A robot vacuum charges by parking over sprung pins in its dock. This part carries the current from one pin to a lead inside. Heights are from the floor, and y runs outboard from the contact's centre.

- Pins press upward on its face, which must lie 9 to 10 mm up and be as large as the opening allows.
- Opening in the robot's underside: 20.5 in x by 18.5 in y; the underside is at height 10.
- Two posts inside, at y = ±13.7, have 4.4 mm seats at height 19 with 1.8 pilot holes.
- The lead ends in a flat receptacle, 2.8 by 0.5 to DIN 46247, pushed on from outboard at x = 7.4.
- 24 V and 1 A, in damp and dust from mopping.
- 100,000 a year, two per robot.

One strip of 0.5 mm brass can be contact, bracket and terminal at once, because the receptacle wants a tab just 0.5 thick. At 100,000 a year a progressive die pierces, notches, coins, bends and cuts it off. Nickel plating then protects the face from damp.

The strip is bent as a hat. Its 20 by 18 face drops through the opening with 0.25 clear at each side and stands 0.3 below the underside, at height 9.7, where the pins reach it first. Two legs rise to flanges at height 19, each with a 2.4 hole over its post. All bends have a 0.5 inside radius, equal to the thickness.

Two notches, 7 long, free a 2.8 wide tab at the end of the outboard flange. The tab needs no joint of its own, and the notch stays 3.2 from the screw hole. A square end would meet the receptacle at the full 2.8 by 0.5 that it takes, and could catch on it. So the end has 0.5 chamfers on its two corners and a 0.15 bevel coined along its upper and lower edges, and the tip that enters first is only 1.8 by 0.2.

The model, in FreeCAD:

```python
"""Charging plate. Here z = 0 is the underside of its face, which lies 9.7 above the floor."""

import math

import FreeCAD as App
import Part
from FreeCAD import Vector

SIDES = (-1, 1)  # left, right
CLEAR_S = 2.4
CONTACT_SIZE = (20, 18)
CONTACT_T = 0.5
CONTACT_Z = (9.7, 19)
CONTACT_FLANGE = 8.5
CONTACT_BEND_R, CONTACT_HOLE = 0.5, 13.7
TAB_X, TAB_SIZE = 7.4, (2.8, 7)  # for a 2.8 by 0.5 flat receptacle, DIN 46247
TAB_LEAD = (0.5, 0.15)  # at the tab's end: chamfers on its corners, bevels on its upper and lower edges


def polar(radius, angle, centre=(0, 0)):
    return centre[0] + radius * math.cos(math.radians(angle)), centre[1] + radius * math.sin(math.radians(angle))


def turn(point, angle, centre=(0, 0)):
    x, y = point[0] - centre[0], point[1] - centre[1]
    return polar(math.hypot(x, y), math.degrees(math.atan2(y, x)) + angle, centre)


def strip(start, heading, runs, turns, radius, thickness):
    """The section of a bent strip: straight runs of its middle line, with a bend between each two."""
    middle, point, left, right = radius + thickness / 2, start, [], []
    for run, bend in zip(runs, (*turns, 0)):
        end = polar(run, heading, point)
        hub = polar(middle, heading + math.copysign(90, bend), end)
        for edges, side in ((left, 90), (right, -90)):
            p, q = polar(thickness / 2, heading + side, point), polar(thickness / 2, heading + side, end)
            edges.append(Part.LineSegment(Vector(0, *p), Vector(0, *q)).toShape())
            if bend:
                arc = [Vector(0, *turn(q, angle, hub)) for angle in (0, bend / 2, bend)]
                edges.append(Part.Arc(*arc).toShape())
        point, heading = turn(end, bend, hub), heading + bend
    ends = [
        Part.LineSegment(right[i].Vertexes[i].Point, left[i].Vertexes[i].Point).toShape()
        for i in (-1, 0)
    ]
    return Part.Face(Part.Wire(Part.sortEdges(right + left + ends)[0]))


def contact_runs():
    """The flats of a charging plate: flange, leg, face."""
    bend = CONTACT_BEND_R + CONTACT_T
    return CONTACT_FLANGE - CONTACT_BEND_R, CONTACT_Z[1] + CONTACT_T - CONTACT_Z[0] - 2 * bend, CONTACT_SIZE[1] - 2 * bend


def tab_cuts():
    """What is cut from a charging plate's flange at each side of its tab: x from and to."""
    return [(TAB_X - TAB_SIZE[0] / 2 - 1.6, TAB_X - TAB_SIZE[0] / 2), (TAB_X + TAB_SIZE[0] / 2, CONTACT_SIZE[0] / 2 + 1)]


flange, leg, face = contact_runs()
start = (-CONTACT_SIZE[1] / 2 - CONTACT_FLANGE, CONTACT_Z[1] + CONTACT_T / 2 - CONTACT_Z[0])
section = strip(start, 0, (flange, leg, face, leg, flange), (-90, 90, 90, -90), CONTACT_BEND_R, CONTACT_T)
section.translate(Vector(-CONTACT_SIZE[0] / 2, 0, 0))
plate = section.extrude(Vector(CONTACT_SIZE[0], 0, 0))

holes = [Part.makeCylinder(CLEAR_S / 2, 10, Vector(0, s * CONTACT_HOLE, 5)) for s in SIDES]
notches = [Part.makeBox(x1 - x0, TAB_SIZE[1], 10, Vector(x0, -start[0] - TAB_SIZE[1], 5)) for x0, x1 in tab_cuts()]
for tool in holes + notches:
    plate = plate.cut(tool)

# The tab's end leads into the receptacle: first its corners, then its upper and lower edges
for axis, size in zip((Vector(0, 0, 1), Vector(1, 0, 0)), TAB_LEAD):
    tip = [
        e for e in plate.Edges
        if abs(e.CenterOfMass.y + start[0]) < 0.01 and abs(e.CenterOfMass.x - TAB_X) < TAB_SIZE[0] / 2 + 0.1
    ]
    plate = plate.makeChamfer(size, [e for e in tip if abs(e.tangentAt(e.FirstParameter).dot(axis)) > 0.99])

result = plate
Part.show(result)
```
